Design the red accent at the tool end of a white robot arm. It covers a bare machined neck on the wrist casting and must be painted apart from the casting.

Measure from the shoulder where the neck begins. The neck is 76.8 mm across and 19.5 mm long; behind the shoulder the white skin is 82 mm across and should run on flush. In the neck's end face sits a 72.3 mm shaft seal that must come out for service with your part in place. The tool flange, 70 mm across, turns with its back 22 mm from the shoulder.

The neck has a mastering slot at 225°: 4 mm wide, open at the end face and 6 mm long, with its floor 37 mm from the axis. A 4 mm key must still drop into it from outside.

There is no load beyond knocks. Expect coolant and wash-down. 300 a year.

A plain round cover with a close bore is lathe work, so it is turned from 6061 and painted red before it goes on.

The outside is 82 mm to meet the skin, and the bore is 77 mm, which leaves 0.1 mm all round for adhesive on the neck. That makes a 2.5 mm wall, stiff enough to turn and to take knocks with the neck behind it.

The ring is 21 mm wide. Its last 1.5 mm turns inward as a lip that hides the neck's end face and stops the ring there. The lip opens to 73 mm, so the 72.3 mm seal can still be pulled. The tool flange clears the ring by 1 mm.

A 4 mm notch is cut right through the wall, 7.5 mm long: the lip's 1.5 mm plus the slot's 6. During bonding, a key laid through the notch into the casting's slot sets the ring's angle.

The model, in build123d:

```python
"""Wrist ring."""

import math
from collections import namedtuple
from build123d import *

EDGE = 0.5
BEARING_FIT = {10: 0.01, 15: 0.01, 20: 0.01, 25: 0.01, 30: 0.014}  # interference of a ball bearing on its shaft, k5
LOOSE = 0.2
SEAT_PLAY = 0.06
HOLDING = (0, 90, 180, 270)  # four screws on each side keep a drive together; the others bolt it between two links
HAT = 3
SEAL_WIDTH = 5
LIP = 0.8
RING_W = 5
RING_GAP = 0.5
TUBE_BEARING_WIDTH = 4
TUBE_WALL = 1.5
TUBE_STEP = 0.5
TUBE_SINK = 0.5  # the tube of drive 6 ends under the hub's face, on which the tool flange bears
PAD_GAP = 1.2
Board = namedtuple("Board", "name d flat dome dome_bore pad sockets")
SENSOR_SOCKETS = {"Encoder": (-6.5, 13.3, 26), "Brake": (-14.25, 7, 180)}
SMALL_BOARD = Board("Servo board", 56, 24.5, 52, 41, (14.5, -2.5, 10, 15), {
    "Motor": (16.2, -16.8, 44), "Power in": (-14.4, -15.6, 236), "Power out": (-9.1, -19.2, 236), "Bus in": (-13.6, 18.8, 216), "Bus out": (-3.2, 23, 188), **SENSOR_SOCKETS})


class Drive:
    """One size of joint drive. Heights run along its axis from the seat in its link toward the output."""

    def __init__(self, size, ratio, torque, gear, motor, bearing, hub, brake, input_seal, tube, board):
        self.size, self.ratio, (self.rated, self.peak), self.board = size, ratio, torque, board
        self.od, self.pcd, self.spline, self.out_pcd, self.screw, race, teeth = gear
        self.stator, stack, self.winding, self.air_gap, self.rotor_bore, self.motor_torque = motor
        self.stem, self.bearing, self.width = bearing
        self.wave_pcd, self.wave_screw, hub_web = hub
        self.brake, self.brake_pcd, brake_length, self.brake_torque = brake
        self.track, self.input_seal = input_seal
        self.tube, self.tube_bearing, self.shaft_bore = tube
        housing_holes, output_holes = (8, 8) if size == 14 else (12, 16)
        self.bolting, self.holding = [360 * k / housing_holes for k in range(housing_holes)], [angle + 180 / housing_holes for angle in HOLDING]
        self.out_bolting = [360 * k / output_holes for k in range(output_holes) if 4 * k % output_holes]
        self.seat_dowel, self.dowel_angle = 1.5 * 360 / housing_holes, 1.5 * 360 / output_holes
        # diameters
        self.pitch_d = round(size * 2.54, 1)
        self.sleeve = self.pcd - 2 * self.screw - 1
        self.flange, self.hub, self.seal = self.spline + 5, self.bearing + 8, self.od + 2
        self.seat, self.recess = self.od + SEAT_PLAY, self.flange + LOOSE
        self.shoulder, self.tail, self.across_flats = self.stem + 2, self.stem - 0.1, self.stem - 1.4
        self.cup, self.seal_plate, self.cap_pilot, self.cap_pcd = self.sleeve - 1, self.stator + 2, self.brake + 2, self.sleeve - 6
        self.ring, self.lead_r = self.stem + 9, self.brake / 2 - 3
        self.journal, self.tube_bore = self.tube + BEARING_FIT[self.tube], self.tube + 2 * (TUBE_STEP - TUBE_WALL)
        # gear side
        self.foot = 2 * self.screw
        self.race_top = self.foot + HAT + race
        self.wave_z = self.race_top + 1
        self.spline_top = self.wave_z + teeth
        self.seal_z = self.race_top + self.screw + 0.5
        self.rim = self.seal_z + SEAL_WIDTH + 0.5
        self.face = self.spline_top + 2 * self.screw + 1
        self.front_z = self.spline_top + 3
        self.tube_z = self.front_z + self.width + 1
        self.hub_top = self.front_z + self.width + hub_web
        self.tube_top = self.hub_top - (TUBE_SINK if size == 14 else 0)
        self.web, self.ledge = 2 * self.screw + 2, 3 * self.screw + 4  # of the links on both sides
        # motor side
        self.plate_z, self.plate_top = self.foot - 0.5, self.foot + 1.5
        self.coil_top = self.foot - 2
        self.stack_top = self.coil_top - (self.winding - stack) / 2
        self.stack_z = self.stack_top - stack
        self.floor = self.coil_top - self.winding - 1.5
        self.rear_z = self.floor - self.width
        self.back = self.rear_z - 1
        self.brake_z = self.back - brake_length
        # encoders and cap
        self.motor_ring_z, self.output_ring_z = (self.brake_z - k * (RING_GAP + RING_W) for k in (1, 2))
        self.shaft_end, self.cap_floor = self.motor_ring_z + 0.5, self.output_ring_z - RING_GAP
        self.tube_end = self.cap_floor - TUBE_BEARING_WIDTH
        self.cap_shoulder, self.cap_z = self.brake_z - 3, self.tube_end - LIP
        self.board_z = self.cap_z - PAD_GAP


D14 = Drive(14, 80, (10, 30), (70, 64, 50, 44, 3, 14, 6), (50, 8, 16, 35, 26, 0.25), (15, 24, 5), (22, 2, 13), (44, 37, 12, 0.3), (26, 32), (10, 15, 12), SMALL_BOARD)
RING_WIDTH, RING_WALL, RING_LIP = 21, 2.5, 1.5
WRIST_D = 82
MARK_W, MARK_LENGTH, MARK_R = 4, 6, 1  # zero marks: open slots on both sides of each seam, into which a 4 mm key is laid for mastering (a stepped one at axis 6)
TOOL_MARK = 225


def polar(radius, angle, z=0):
    return Vector(radius * math.cos(math.radians(angle)), radius * math.sin(math.radians(angle)), z)


def chamfered(profile):
    """The corners (radius, height) of a turned profile; a third number is the chamfer on that corner."""
    points = []
    for before, corner, after in zip(profile[-1:] + profile, profile, profile[1:] + profile[:1]):
        here = Vector(corner[:2])
        cut = [here + (Vector(other[:2]) - here).normalized() * corner[2] for other in (before, after)] if len(corner) > 2 else [here]
        points += [(p.X, p.Y) for p in cut]
    return points


def turned(profile, at=Plane.XY, mode=Mode.ADD):
    """Revolves a profile about the z axis of `at`."""
    with BuildSketch(Plane(at.origin, x_dir=at.x_dir, z_dir=-at.y_dir)) as outline:
        Polygon(*chamfered(profile), align=None)
    return revolve(outline.sketch, Axis(at.origin, at.z_dir), mode=mode)


def zero_mark(floor, angle, at, length=MARK_LENGTH):
    with BuildSketch(at) as slot:
        with Locations(polar(floor + 6, angle)):
            RectangleRounded(12, MARK_W, MARK_R, rotation=angle)
    extrude(slot.sketch, amount=-length, mode=Mode.SUBTRACT)


WRIST_RING = [(WRIST_D / 2 - RING_WALL, 0, EDGE), (WRIST_D / 2, 0), (WRIST_D / 2, RING_WIDTH, 0.3), (D14.seal / 2 + EDGE, RING_WIDTH),
              (D14.seal / 2 + EDGE, RING_WIDTH - RING_LIP), (WRIST_D / 2 - RING_WALL, RING_WIDTH - RING_LIP)]
WRIST_RING_NOTCH = (D14.seal / 2 - 1, TOOL_MARK, Plane.XY.offset(RING_WIDTH), MARK_LENGTH + RING_LIP)

with BuildPart() as ring:
    turned(WRIST_RING)
    zero_mark(*WRIST_RING_NOTCH)

result = ring.part
```
